A flooded pool cleaner needs lift at four places, two on the chassis sides and two under the lid, so that it weighs little in the water and stays upright. One part should serve all four, each displacing enough water for at least 0.75 N. At every place it goes on two round pegs of about 8 mm, 72 mm apart, in a flat room 11 mm deep. Measured from the first peg, the room reaches 35 mm away from the second peg and 105 mm towards and past it, and 50 mm to either side of the line through both. The water may be 4 m deep and chlorinated. With four in each machine, 160,000 are used a year.

Lift comes from volume alone, so I want a sheet that fills the flat room and costs almost nothing to shape. Closed-cell foam 10 mm thick, cut on a steel-rule die, does that; open cells would fill with water.

The outline is a four-sided panel 121 mm long and 64 to 86 high, with 8 mm corners. Its area less the two holes is about 8,900 mm², so it displaces 89 cm³, or 0.88 N before the foam's own small weight. At 4 m the pressure is 1.4 times that at the surface, and cells with soft walls would shrink by up to 28%, which leaves 0.63 N. Only 14% may go before the sheet displaces less than 0.75 N, so the foam must be a stiff grade, and its loss at 4 m has to be measured before it is chosen.

The holes are 7.4 mm for 8 mm pegs. The foam grips them, and no screw or glue is needed. A cut sheet has no hand, so the same piece turned over fits the opposite side.

The part in CadQuery (millimetres):

```python
"""Float. The first peg's hole is at x = 160, y = 155, not at the origin; the second lies 72 further along x."""

import cadquery as cq

FLOAT, FLOAT_R, FLOAT_T = [(135, 122), (256, 108), (256, 194), (135, 186)], 8, 10
FLOAT_PEGS, PEG_D = [(160, 155), (232, 155)], 8

block = (
    cq.Workplane("XY")
    .polyline(FLOAT)
    .close()
    .extrude(FLOAT_T)
    .edges("|Z")
    .fillet(FLOAT_R)
    .faces(">Z")
    .workplane(origin=(0, 0, 0))
    .pushPoints(FLOAT_PEGS)
    .hole(PEG_D - 2 * 0.3)
)

result = block
```
